A removable sheet cover stands on legs above a vehicle's base plate. This bracket joins one leg to the cover's inside, out of sight.

- Heights count from the base plate's top face.
- Leg: a bought press-in standoff, M4, body 7.1 mm, 30 mm long. It stands on the plate and is screwed from below.
- Cover: upright steel sheet 1.2 mm thick, its inner face 24.8 mm from the leg's axis, its lower edge at 27 mm. Its outside must show no screw.
- A bumper slides in under the cover, up to 24 mm high; only the leg may hang lower than 26 mm.
- Load: hands pull or lean on the cover with 200 N at any one place. It has four legs, but one end reaches 124 mm past its last leg, and the next leg stands 152 mm behind that one. A load on that end works as a lever: 200 N × 276/152, so 363 N up or down on each leg.
- Indoors, wiped down.
- Yearly need: 800.

With the cover 24.8 mm from the leg, the bracket is a small cantilever. It is a folded angle of 3 mm S235, 30 mm wide. One of 2 mm DC01 would be too weak: 363 N × 24.8 mm on a section modulus of 20 mm³ gives 450 MPa at the bend, and DC01 may yield from 140 MPa. The 3 mm sheet has 45 mm³, which gives 200 MPa, and S235 yields from 235 MPa.

The upright leg is 17 mm high, flat and plain, so that it can be spot-welded to the cover's inside and leaves the outside whole. The level leg is 34 mm long and has one 7.1 mm hole, into which the standoff is pressed.

With the standoff's head flush in the upper face at 30 mm, the underside of the 3 mm sheet is at 27 mm. That leaves 3 mm over the bumper.

One laser cut and one fold make the piece. It is coated together with the cover, with the leg's thread masked.

CAD program (CadQuery, mm):

```python
"""Leg angle. Carries one of the standoffs that the cover stands on.

y is the height: y = 0 is the level leg's underside, 27 mm above the base plate's top face. z counts inward from the cover's inner face."""

import cadquery as cq

SHELL_T = 1.2
BRACKET_T = 3  # S235; 2 mm would yield at the bend
ANGLE_H = 17
LEG_D = 7.1
LEG_IN = 26
LEG_ANGLE_L = 30


def shell_angle(length, width, holes_at, hole_in, d, corner=3):
    """An angle that is spot-welded to a shell's inside at z = 0; its level leg lies on y = 0."""
    t = BRACKET_T
    return (
        cq.Workplane("YZ")
        .polyline([(0, 0), (ANGLE_H, 0), (ANGLE_H, t), (t, t), (t, width), (0, width)])
        .close()
        .extrude(length / 2, both=True)
        # bend
        .edges(cq.selectors.NearestToPointSelector((0, t, t)))
        .fillet(t)
        .edges(cq.selectors.NearestToPointSelector((0, 0, 0)))
        .fillet(2 * t)
        # rounded corners of both flanges
        .edges("(|Z and >Y) or (|Y and >Z)")
        .fillet(corner)
        .copyWorkplane(cq.Workplane("XZ"))
        .pushPoints([(x, hole_in - SHELL_T) for x in holes_at])
        .hole(d)
    )


result = shell_angle(LEG_ANGLE_L, LEG_IN + 8, [0], LEG_IN, LEG_D)
```
